This is the chamber round a vacuum gauge's hot wire. Positions run along its axis from the port's axis.

- End at −41: a flat 304 cap, 27.1 mm across and 1.21 thick, flush with the end.
- End at +33: a header with a rim 27.15 mm across and 1.2 thick, flush with the end.
- Port tube: 304, 12.7 mm outside, entering from one side at 0.
- Inside, from −30 to +30, a wound sleeve assembly 23.5 mm across must pass in from the +33 end.
- Outside, clips at ±24 and ±14 grip a diameter of 28.575 mm.
- All joints are permanent; helium leakage below 1e-8 mbar·l/s.
- Volume inside at most 42 cm³, without the port.
- Pressure from vacuum to 1.33 bar absolute inside, with the room's air outside.
- The port bends the wall round its joint with up to 7.8 N·m.
- 3,000 pieces a year; bake at 85 °C.

The clips' diameter is that of 1 1/8 inch tube, so I saw the chamber from 304 stock, 74 mm long, and machine only the joints.

The wall is 1.2 mm. Pressure hardly loads it: 0.1 MPa × 14 / 1.2 is about 1 MPa. The port matters more. Its 7.8 N·m, spread round the joint through a 1.2 mm wall, gives about 51 MPa on average; local bending adds to that and has to be tested. The bore is 26.175 mm, which passes the sleeve assembly with 1.3 mm all round and holds about 36 cm³ between cap and header.

Each end is turned out to 27.2 mm, 1.2 deep. Cap and header drop in against a shoulder, flush with the end. The rim left outside them is 0.7 mm thick, so it melts easily in an edge weld. One 12.8 mm hole in one side takes the port tube with 0.05 mm all round.

The part in CadQuery (millimetres):

```python
"""Envelope. The port's axis crosses at z = 0; each end has a seat, for cap and header."""

import cadquery as cq

TUBE_END = 33
TUBE_D, TUBE_WALL, TUBE_L, TUBE_HOLE = 28.575, 1.2, 74, 12.8  # 1 1/8 in tube
TUBE_BORE = TUBE_D - 2 * TUBE_WALL
SEAT_D, SEAT_DEEP = 27.2, 1.2

envelope = (
    cq.Workplane("XY", origin=(0, 0, TUBE_END))
    .circle(TUBE_D / 2)
    .circle(TUBE_BORE / 2)
    .extrude(-TUBE_L)
    .faces(">Z")
    .workplane()
    .circle(SEAT_D / 2)
    .cutBlind(-SEAT_DEEP)
    .faces("<Z")
    .workplane()
    .circle(SEAT_D / 2)
    .cutBlind(-SEAT_DEEP)
)
port = cq.Workplane("YZ").circle(TUBE_HOLE / 2).extrude(-TUBE_D)

result = envelope.cut(port)
```
